This is the bar over the tray opening in a glazed machine front. It ties the front together and steadies the beam of a cross slide behind it.

Positions along the bar are from its middle:
- Upright stiles at both ends, their inner faces at ±650 mm, with clearance holes for M8.
- Two short posts below, centred at ±330 mm, and one tall post above at 0. All are 45 mm square with an M8 thread in the end, 24 mm deep. Posts above and below end 45 mm apart.
- Panes 5 mm thick above and below, which stand 7 mm deep in the bar; their gaskets go 9 mm deep.
- The slide's beam lies flat against the back. It is 45 mm square, with a 10 mm T-slot facing you.

The slide pushes along its beam with up to 340 N. Indoors. Ten a year.

The panes call for a bar with a groove above and below. I use our 45 mm slotted section in 6063-T6, sawn to 1,300 mm, with both end cores tapped M8 for the stiles.

The posts are held by M8 screws put in from the opposite face. A 14.5 mm hole, 8 mm deep, opens the slot for the head, and a 9 mm hole goes on through. The head bears on the core, 14.25 mm down. A button head is 4.4 mm high, so it ends 9.85 mm below the face, clear of the gasket at 9 mm.

Four more screws go from the front into slot nuts in the slide's beam, at ±150 and ±500 mm. All cross holes pass through the same core, so these stay at least 150 mm from the post screws at 0 and ±330 mm.

The part in CadQuery (millimetres):

```python
"""Lintel. It lies along z from its left end, so its middle is at z = 650; x points up and y to the front."""

import cadquery as cq

X, Y, Z = cq.Vector(1, 0, 0), cq.Vector(0, 1, 0), cq.Vector(0, 0, 1)
CELL, HALF = 45, 22.5
SLOT, SLOT_ROOM, LIP = 10, 20, 3
CORE, CORE_BORE, WEB = 16.5, 6.8, 1.2
SKIN, CORNER = 1.5, 3
KEY_HOLE, KEY_HOLE_DEPTH, END_THREAD = 14.5, 8, 24
POST_X = 740
INNER_X = POST_X - CELL
FRONT_SPAN = 2 * (INNER_X - CELL)
JAMB_X = 330
LINTEL_BOLTS = (-500, -150, 150, 500)
CLEAR = {8: 9}
JAMBS = (-JAMB_X, JAMB_X)


def profile(length):
    room, core = SLOT_ROOM / 2, CORE / 2
    slot = [(SLOT / 2, HALF + 1), (SLOT / 2, HALF - LIP), (room, HALF - LIP), (room, room + WEB), (core - WEB, core)]
    low, high = room + SKIN, HALF - SKIN
    void = [(low, low), (high, low), (high, high - WEB), (high - WEB, high), (low, high)]
    body = cq.Workplane("XY").rect(CELL, CELL).extrude(length).edges("|Z").fillet(CORNER)
    quarter = (
        cq.Workplane("XY")
        .polyline([(-u, v) for u, v in slot] + slot[::-1]).close()
        .polyline(void).close()
        .extrude(length)
    )
    for k in range(4):
        body = body.cut(quarter.rotate((0, 0, 0), (0, 0, 1), 90 * k))
    return body.cut(cq.Workplane("XY").circle(CORE_BORE / 2).extrude(length))


def drill_bolts(body, face, places):
    """Key holes in face and clearance holes across the profile, at places from its middle."""
    plane = cq.Plane(origin=face * HALF + Z * (FRONT_SPAN / 2), xDir=Z, normal=face)
    return (
        body.copyWorkplane(cq.Workplane(plane))
        .pushPoints([(p, 0) for p in places])
        .cboreHole(CLEAR[8], KEY_HOLE, KEY_HOLE_DEPTH)
    )


part = profile(FRONT_SPAN)
part = drill_bolts(part, X, JAMBS)
part = drill_bolts(part, -X, (0,))
part = drill_bolts(part, Y, LINTEL_BOLTS)

# the ends whose cores are tapped M8
for end, depth in ((0, END_THREAD), (FRONT_SPAN, -END_THREAD)):
    part = part.cut(cq.Workplane("XY", origin=(0, 0, end)).circle(8 / 2).extrude(depth))

result = part
```
